This is the housing of a miniature air gripper, 1,000 a year, at most 30 x 18 x 30 mm and 22 g. Heights run from the mounting face, offsets from the centre: the mounting face takes M3 screws at (10, -5.5) and (-10, 5.5), 3 mm dowels on the other diagonal and M2 air plugs at (±6.7, -3.5); an 11.44 mm cap lies at 1.24 to 3.24 behind a retaining ring; a 9.96 mm bronze piston strokes from there to 8.99 at 6.9 bar; its 3.47 mm stem runs on up, through a 3.3 x 1 mm O-ring, to a wedge head, 9 x 5.2 mm. Two jaws, 5.69 mm wide, slide across the top on rollers between two 3.5 mm rods, at height 20.6 and 3.69 mm off centre. An M1.6 screw at height 23.2 must spend 280 of its 500 N pressing these rods inward. M3 air fittings enter the -y broad face at ±5.25, height 9.7. Two M2 x 4 stop screws enter each narrow side at ±5.5, height 17.7; their 4.2 mm heads keep the rods from sliding out.

The rods must move inward under a small screw, yet the cylinder below must stay round. So the channel walls are hinged: a slit 2.6 mm deep in each broad face, at height 13.3, leaves 2.4 mm of metal. Bending takes 220 N at 9.6 mm above the slit, or 2,110 N mm / 25.4 mm³ = 83 MPa, far below the yield of 7075-T6.

Aluminium keeps the block near 18 g; steel would weigh 51 g. Hard anodising gives the piston and stem a surface to run on, so there is no liner or bush. The block is milled from flat bar, and everything round inside is bored in one holding, which keeps bore and stem hole in line. The rods' V seats have round roots of 1.75 mm radius and run from end to end, so one broach can size them. Crescents cut from inside the bore join it to the air drillings.

The model, in CadQuery:

```python
"""Body."""

from math import radians, tan
import cadquery as cq

M1_6, M2, M3 = (1.6, 0.35), (2, 0.4), (3, 0.5)
DRILL_POINT = 118
MOUTH = 0.1  # countersink at tapped and reamed holes
BREAK = 0.1
EDGE = 0.2
RAMP, SEAL_LEAD = tan(radians(30)), 0.4  # slope and length of the lead-ins that a seal passes
TAP_LEAD, BOTTOMING_LEAD = 3, 1.5  # pitches that a tap goes beyond the full thread; the ports take a bottoming tap
JAW_STROKE = 3.15  # of each jaw
STROKE = JAW_STROKE + 0.1  # of the piston, which first takes up the play between it and the jaws
WIDTH, THICK, HEIGHT = 26.5, 16, 24.6
CORNER, RIM = 0.65, 0.15  # chamfers: along the body, and round its two ends
CHANNEL_W, CHANNEL_Z = 6, 13.1
SLIT_Z, SLIT_W, SLIT_DEEP = 13.3, 0.6, 2.6  # the walls hinge here under the preload screw
MOUNT_X, MOUNT_Y = 10, 5.5
MOUNT_THREAD, DOWEL_D, DOWEL_DEEP = 5.1 + TAP_LEAD * M3[1], 3, 5
MOUNT_DRILL, DOWEL_PILOT, DOWEL_DRILL = MOUNT_THREAD + 2 * M3[1], 2.8, 5.6
MOUNT_HOLES = [(MOUNT_X, -MOUNT_Y), (-MOUNT_X, MOUNT_Y)]
DOWEL_HOLES = [(-MOUNT_X, -MOUNT_Y), (MOUNT_X, MOUNT_Y)]
PORT_X, PORT_Z = 5.25, 9.7
PORT_STUD = 3  # the length of an M3 fitting's thread under its sealing face
PORT_THREAD = PORT_STUD + BOTTOMING_LEAD * M3[1]
PORT_DRILL = PORT_THREAD + 1.5 * M3[1]
AUX_X, AUX_Y = 6.7, -3.5
AUX_THREAD, AUX_DRILL = 3, 10.7  # the drilling runs on into the M3 port
CRESCENT_D, CRESCENT_W, CRESCENT_OFF, CRESCENT_LIFT = 8, 0.5, 3.3, 0.05  # opens a drilling to its end of the bore
GLAND_W = 1.2
GLAND_SLIDING = 0.86
RECESS_D = 11.5
RING_Z, RING_GROOVE_D, RING_GROOVE_W = 0.6, 12.1, 0.74
RING_T = 0.64
CAP_T = 2
CAP_FLOAT = 0.15  # it is pushed in so far while the ring is fitted
CAP_Z = RING_Z + RING_T
SHOULDER_Z = CAP_Z + CAP_T + CAP_FLOAT
BORE = 10
BORE_LEAD = CRESCENT_W / 2 + EDGE  # runs on past the crescent, whose edge would shave the piston's seal
PISTON_T = 2.5
FLOOR_Z = CAP_Z + CAP_T + PISTON_T + STROKE
STEM_HOLE, STEM_BEARING = 3.5, 1.2
STEM_D = STEM_HOLE - 0.03
LIP_D, LIP_T = 3.8, 0.35
STEM_GLAND_D, STEM_GLAND_Z = STEM_D + 2 * GLAND_SLIDING, FLOOR_Z + LIP_T + GLAND_W / 2
FLOOR_T = LIP_T + GLAND_W + STEM_BEARING
POCKET_Z = FLOOR_Z + FLOOR_T
POCKET_L, POCKET_W, POCKET_R = 9.8, 5.7, 1.6
GUIDE_Z = 20.6
VEE = 105
FLANK = 90 - VEE / 2
SLOPE = tan(radians(FLANK))
SEAT_W, SEAT_R = 7.6, 1.75  # each rod's round back lies in the root of its seat, and turns there to suit the rollers as the wall leans
SEAT_APEX = CHANNEL_W / 2 + SEAT_W / 2 * SLOPE
STOP_Y, STOP_Z = 5.5, 17.7
STOP_SEAT_D, STOP_SEAT_DEEP, STOP_SEAT_GAP = 4.7, 0.8, 2.8
STOP_THREAD, STOP_DRILL = 5.6, 6.4
PRELOAD_Z = 23.2
NOTCH_W, NOTCH_DEEP = 3.3, 1.6
PRELOAD_CLEAR = 1.8
SIDES = (1, -1)


def tap_drill(thread):
    return round(thread[0] - thread[1], 2)


def point_length(d):
    return d / 2 / tan(radians(DRILL_POINT / 2))


def hole(d, deep, pilot=None, drilled=None):
    """The room of a hole that runs up from z = 0: d to deep, then its pilot to drilled, with the drill's point or flat."""
    outline = [(0, 0), (d / 2 + MOUTH, 0), (d / 2, MOUTH), (d / 2, deep)]
    outline += [(pilot / 2, deep), (pilot / 2, drilled), (0, drilled + point_length(pilot))] if pilot else [(0, deep)]
    return cq.Workplane("XZ").polyline(outline).close().revolve(360, (0, 0), (0, 1)).val()


def tapped(thread, deep, drilled):
    return hole(thread[0], deep, tap_drill(thread), drilled)


def holes(face, points, room):
    """The room of a hole at each of the points; the face's normal points into the body."""
    return face.pushPoints(points).eachpoint(lambda place: room.moved(place), True)


def gland(middle):
    """Where an O-ring groove about middle starts and ends."""
    return middle - GLAND_W / 2, middle + GLAND_W / 2


def bore_outline():
    """Radius and height of all that is turned inside the body."""
    recess, groove, bore, lip, stem = RECESS_D / 2, RING_GROOVE_D / 2, BORE / 2, LIP_D / 2, STEM_HOLE / 2
    low, high = gland(STEM_GLAND_Z)
    behind = RING_Z + RING_GROOVE_W
    return [(recess + SEAL_LEAD * RAMP, 0), (recess, SEAL_LEAD), (recess, RING_Z), (groove, RING_Z), (groove, behind),
            (recess + SEAL_LEAD * RAMP, behind), (recess, behind + SEAL_LEAD), (recess, SHOULDER_Z), (bore + BORE_LEAD * RAMP, SHOULDER_Z),
            (bore, SHOULDER_Z + BORE_LEAD), (bore, FLOOR_Z), (lip + RIM, FLOOR_Z), (lip, FLOOR_Z + RIM), (lip, low), (STEM_GLAND_D / 2, low),
            (STEM_GLAND_D / 2, high), (stem, high), (stem, POCKET_Z - BREAK), (stem + BREAK, POCKET_Z)]


def crescents():
    """Centre and lower face of the cuts at the cap end and at the rod end."""
    return [(*(cq.Vector(side * AUX_X, AUX_Y, 0).normalized() * CRESCENT_OFF).toTuple()[:2], z)
            for side, z in ((-1, SHOULDER_Z - CRESCENT_W / 2), (1, FLOOR_Z - CRESCENT_W - CRESCENT_LIFT))]


body = (
    cq.Workplane("XY")
    .box(WIDTH, THICK, HEIGHT, centered=(True, True, False))
    .edges("|Z").chamfer(CORNER)
    .faces("<Z or >Z").edges().chamfer(RIM)
)

# jaw channel with a V seat in each wall, and the slits
seats = (
    cq.Sketch()
    .polygon([(-CHANNEL_W / 2, GUIDE_Z - SEAT_W / 2), (CHANNEL_W / 2, GUIDE_Z - SEAT_W / 2), (SEAT_APEX, GUIDE_Z),
              (CHANNEL_W / 2, GUIDE_Z + SEAT_W / 2), (-CHANNEL_W / 2, GUIDE_Z + SEAT_W / 2), (-SEAT_APEX, GUIDE_Z),
              (-CHANNEL_W / 2, GUIDE_Z - SEAT_W / 2)])
    .vertices("<X or >X")
    .fillet(SEAT_R)
)
channel = cq.Workplane("XY", origin=(0, 0, CHANNEL_Z)).box(2 * WIDTH, CHANNEL_W, HEIGHT, centered=(True, True, False))
slits = (
    cq.Workplane("XY", origin=(0, 0, SLIT_Z))
    .pushPoints([(0, side * THICK / 2) for side in SIDES])
    .box(2 * WIDTH, 2 * SLIT_DEEP, SLIT_W, centered=(True, True, False), combine=False)
)
body = body.cut(channel).cut(cq.Workplane("YZ").placeSketch(seats).extrude(WIDTH, both=True)).cut(slits)

# pocket for the wedge's head
pocket = (
    cq.Workplane("XY", origin=(0, 0, POCKET_Z))
    .rect(POCKET_L, POCKET_W)
    .extrude(CHANNEL_Z - POCKET_Z)
    .edges("|Z").fillet(POCKET_R)
)
body = body.cut(pocket)

# cylinder
bore = cq.Workplane("XZ").polyline([(0, 0), *bore_outline(), (0, POCKET_Z)]).close().revolve(360, (0, 0), (0, 1))
body = body.cut(bore)
for x, y, z in crescents():
    body = body.cut(cq.Workplane("XY", origin=(x, y, z)).circle(CRESCENT_D / 2).extrude(CRESCENT_W))

# mounting face
mounting_face = cq.Workplane("XY")
body = (
    body
    .cut(holes(mounting_face, MOUNT_HOLES, tapped(M3, MOUNT_THREAD, MOUNT_DRILL)))
    .cut(holes(mounting_face, DOWEL_HOLES, hole(DOWEL_D, DOWEL_DEEP, DOWEL_PILOT, DOWEL_DRILL)))
    .cut(holes(mounting_face, [(side * AUX_X, AUX_Y) for side in SIDES], tapped(M2, AUX_THREAD, AUX_DRILL)))
)

# port face
port_face = cq.Workplane("ZX", origin=(0, -THICK / 2, 0))
notch = (
    cq.Workplane("XZ", origin=(0, -THICK / 2, HEIGHT))
    .slot2D(2 * (HEIGHT - PRELOAD_Z) + NOTCH_W, NOTCH_W, 90)
    .extrude(-NOTCH_DEEP)
)
preload_clearance = cq.Workplane("XZ", origin=(0, 0, PRELOAD_Z)).circle(PRELOAD_CLEAR / 2).extrude(THICK / 2)
preload_face = cq.Workplane("XZ", origin=(0, THICK / 2, PRELOAD_Z))
body = (
    body
    .cut(holes(port_face, [(PORT_Z, side * PORT_X) for side in SIDES], tapped(M3, PORT_THREAD, PORT_DRILL)))
    .cut(notch)
    .cut(preload_clearance)
    .cut(holes(preload_face, [(0, 0)], hole(M1_6[0], THICK / 2)))
)

# narrow sides: the stop screws' seats are open to the channel and to the broad faces
stops = [(side * STOP_Y, 0) for side in SIDES]
for end in SIDES:
    side_face = cq.Workplane(cq.Plane(origin=(end * WIDTH / 2, 0, STOP_Z), xDir=(0, 1, 0), normal=(-end, 0, 0)))
    body = (
        body
        .cut(side_face.pushPoints(stops).circle(STOP_SEAT_D / 2).extrude(STOP_SEAT_DEEP))
        .cut(side_face.rect(THICK, STOP_SEAT_GAP).extrude(STOP_SEAT_DEEP))
        .cut(holes(side_face.workplane(offset=STOP_SEAT_DEEP), stops, tapped(M2, STOP_THREAD - STOP_SEAT_DEEP, STOP_DRILL - STOP_SEAT_DEEP)))
    )

result = body
```
